We need a face for a toy insect, and the same piece should pass for a three-toed paw when a child uses it in another build.

It mounts on a flat plate with two 7 mm holes 28 mm apart. The line through them is the eye line, and the plate's front is the datum. One pin goes through the face at each hole: a 6.8 mm shank, made to trap a layer 7 mm thick, and a hexagonal head 12 mm across flats and 7.4 mm high, which carries an eye. The pins must sit square and not turn.

Beams on either side leave 42.0 mm between them. The table is 48.8 mm below the eye line, and the toy rocks, so keep 10 mm clear. Children's fingers and drops from a table are the only loads. Keep it light. 100,000 a year.

Three toes side by side fill the width: 41.6 mm overall, 0.2 mm clear of each beam. The chin ends 35.5 mm below the eye line, which leaves 13 mm to the table. Rounded toes, soft valleys between them and nails 0.5 mm proud make it read as a paw.

To keep it light I leave the back open and the walls 1.5 mm thick; the two between the toes are 1.2 mm at the back edge and thicken forward. That also suits ABS injection moulding: one core forms the hollow, and everything in front draws forward.

At each eye a round boss runs from the plate to 7 mm in front of it, so the pin traps exactly the layer it is made for. The hole is the range's own, 7 mm with a recess at each mouth. A shallow flat panel lies behind the eyes. Its edge is notched to hexagons 12.4 mm across flats, which catch the corners of the pins' heads and help to keep them from turning. The inside corners where the panel's wall meets the toes are rounded. The back edge has a low arch.

Between each boss and the outer top corner of its toe, the head is solid. Left hollow, each place would be a crescent pocket 4.5 mm deep and at most 0.6 mm wide. The core would need a sliver of steel there, sharp at both ends and apt to break.

The model, in CadQuery:

```python
"""Head. A three-toed paw, open at the back. Its back lies on y = 0, the eyes' holes on z = 0."""

import math
import cadquery as cq

PITCH = 14
THICK = PITCH / 2
HOLE_D = 7
MOUTH_D = 9  # the recess at each end of a hole takes the peg's bead
CATCH = 5  # from a face to the edge that the bead catches
RING_D = 11.4
DRAFT = 1
HEX_AF = 12
HEAD_OUTLINE = [(-8.2, 6.85, 5.3), (-14.6, -17, 45), (-10.4, -35.3, 8)]
HEAD_HALF, HEAD_TOP, HEAD_CHIN, HEAD_WALL = 20.8, 7, -35.5, 1.5
TOE_HALF, TOE_R, VALLEY_R = 7.9, 5, 1.5
PANEL_HALF, PANEL_LOW, PANEL_HIGH, PANEL_FLOOR, PANEL_R = 19.4, -6.6, 5.2, -6, 0.5
NAIL_W, NAIL_H, NAIL_Z, NAIL_PROUD = 9.6, 7.4, -17.2, 0.5
NOTCH_HIGH, NOTCH_LOW, NOTCH_DEEP = -17.5, -27.3, 3.2


def kit_hole():
    """The kit's hole along z: a land in the middle, and a recess with a sloping floor at each mouth."""
    land = CATCH - THICK / 2
    upper = [(HOLE_D / 2, land), (MOUTH_D / 2 - 0.05, land + 0.3), (MOUTH_D / 2, THICK / 2 + 0.1), (0, THICK / 2 + 0.1)]
    lower = [(r, -z) for r, z in reversed(upper)]
    return cq.Workplane("XZ").polyline(lower + upper).close().revolve(360, (0, 0, 0), (0, 1, 0))


def rounded_block(width, height, radius, depth, flare):
    """A block with rounded corners from y = 0 forward, its walls opening by flare degrees."""
    grow = depth * math.tan(math.radians(flare))
    near = cq.Sketch().rect(width, height).vertices().fillet(radius)
    far = cq.Sketch().rect(width + 2 * grow, height + 2 * grow).vertices().fillet(radius + grow)
    return cq.Workplane("XZ").placeSketch(near, far.moved(cq.Location((0, 0, depth)))).loft()


def toe(x0, x1, inset, back):
    """One toe of the paw from x0 to x1, so far inside its skin, from y = back forward."""
    lean = math.tan(math.radians(DRAFT))
    corners = [(4, HEAD_TOP + 4 * lean), *[(y, z) for y, z, _ in HEAD_OUTLINE], (4, HEAD_CHIN - 4 * lean)]
    side = cq.Workplane("YZ", origin=(x0 - 1, 0, 0)).polyline(corners).close()
    if inset:
        side = side.offset2D(-inset, "intersection")
    body = side.extrude(x1 - x0 + 2)
    for y, z, r in HEAD_OUTLINE:
        corner = cq.selectors.NearestToPointSelector(((x0 + x1) / 2, y, z))
        body = body.edges("|X").edges(corner).fillet(r - inset)
    plan = (
        cq.Workplane("XY")
        .polyline([
            (x0 + inset, 0),
            (x0 + inset + 20 * lean, -20),
            (x1 - inset - 20 * lean, -20),
            (x1 - inset, 0),
            (x1 - inset + 2 * lean, 2),
            (x0 + inset - 2 * lean, 2),
        ])
        .close()
        .extrude(50, both=True)
    )
    body = body.intersect(plan)
    body = body.faces("<X or >X").edges("not >Y").fillet(TOE_R - inset)
    behind = cq.Workplane("XZ", origin=(0, back, 0)).rect(100, 100).extrude(-10)
    return body.cut(behind)


def paw(inset=0, back=0):
    """The three toes side by side."""
    return [toe(x0, x1, inset, back) for x0, x1 in ((-HEAD_HALF, TOE_HALF - PITCH), (-TOE_HALF, TOE_HALF), (PITCH - TOE_HALF, HEAD_HALF))]


def head_notch():
    """The arch in the paw's back edge."""
    return (
        cq.Workplane("YZ")
        .polyline([
            (1, NOTCH_HIGH + 0.5),
            (-NOTCH_DEEP + 1.4, NOTCH_HIGH - 0.5),
            (-NOTCH_DEEP, NOTCH_HIGH - 2),
            (-NOTCH_DEEP, NOTCH_LOW + 0.2),
            (1, NOTCH_LOW),
        ])
        .close()
        .extrude(2 * HEAD_HALF, both=True)
    )


def head_panel(grown):
    """The flat recess behind the eyes, or with grown the wall round it."""
    return (
        rounded_block(2 * (PANEL_HALF + grown), PANEL_HIGH - PANEL_LOW + 2 * grown, 1 + grown, 12, 3)
        .translate((0, PANEL_FLOOR + grown, (PANEL_LOW + PANEL_HIGH) / 2))
        .faces(">Y")
        .edges()
        .fillet(PANEL_R + grown)
    )


def toe_room(hollow):
    """The inside of one toe, rounded where its walls meet the eye panel's."""
    wall = head_panel(HEAD_WALL)
    skins = [wall.shells().val(), hollow.shells().val()]

    def on_both(edge):
        middle = cq.Vertex.makeVertex(*edge.positionAt(0.5).toTuple())
        return all(skin.distance(middle) < 0.01 for skin in skins)

    room = hollow.cut(wall).edges().filter(on_both).fillet(HEAD_WALL / 2)
    # solid between each eye's boss and the outer top corner, where the core would be a sliver
    solid = (
        cq.Workplane("XY", origin=(0, 0, PITCH / 2))
        .pushPoints([(way * 1.5 * PITCH, 0) for way in (1, -1)])
        .box(PITCH, PITCH, PITCH)
    )
    return room.cut(solid)


eyes = [(-PITCH, 0), (PITCH, 0)]
rooms = [toe_room(hollow) for hollow in paw(HEAD_WALL, 1)]

left, middle, right = paw()
head = left.union(middle).union(right)
skin = head.translate((0, -NAIL_PROUD, 0))
head = (
    head.edges()
    .filter(lambda e: all(abs(abs(e.positionAt(t).x) - PITCH / 2) < 0.02 for t in (0, 0.5, 1)))
    .fillet(VALLEY_R)
)

nail = rounded_block(NAIL_W, NAIL_H, 2.6, 5, -3)
for k in (-1, 0, 1):
    head = head.union(nail.translate((k * PITCH - 0.3 * k, -10, NAIL_Z)).intersect(skin))

for room in rooms:
    head = head.cut(room)
head = head.cut(head_panel(0))

ring_r = RING_D / 2 - 0.1
boss = (
    cq.Workplane("XY")
    .polyline([
        (0, 0),
        (ring_r, 0),
        (ring_r + (THICK - 2.5) * math.tan(math.radians(DRAFT / 2)), 2.5 - THICK),
        (ring_r + 2.5 * math.tan(math.radians(DRAFT)), 2.5 - THICK),
        (ring_r, -THICK),
        (0, -THICK),
    ])
    .close()
    .revolve(360, (0, 0, 0), (0, 1, 0))
)

hex_af = HEX_AF + 0.4
hex_front = hex_af + 2 * 8 * math.tan(math.radians(3))
socket = (
    cq.Workplane(cq.Plane((0, -THICK, 0), (0, 0, 1), (0, -1, 0)))
    .polygon(6, hex_af / math.cos(math.pi / 6))
    .workplane(offset=8)
    .polygon(6, hex_front / math.cos(math.pi / 6))
    .loft()
)

hole = kit_hole().rotate((0, 0, 0), (1, 0, 0), 90).translate((0, -THICK / 2, 0))
for x, z in eyes:
    head = (
        head.union(boss.translate((x, 0, z)))
        .cut(socket.translate((x, 0, z)))
        .cut(hole.translate((x, 0, z)))
    )

result = head.cut(head_notch())
```
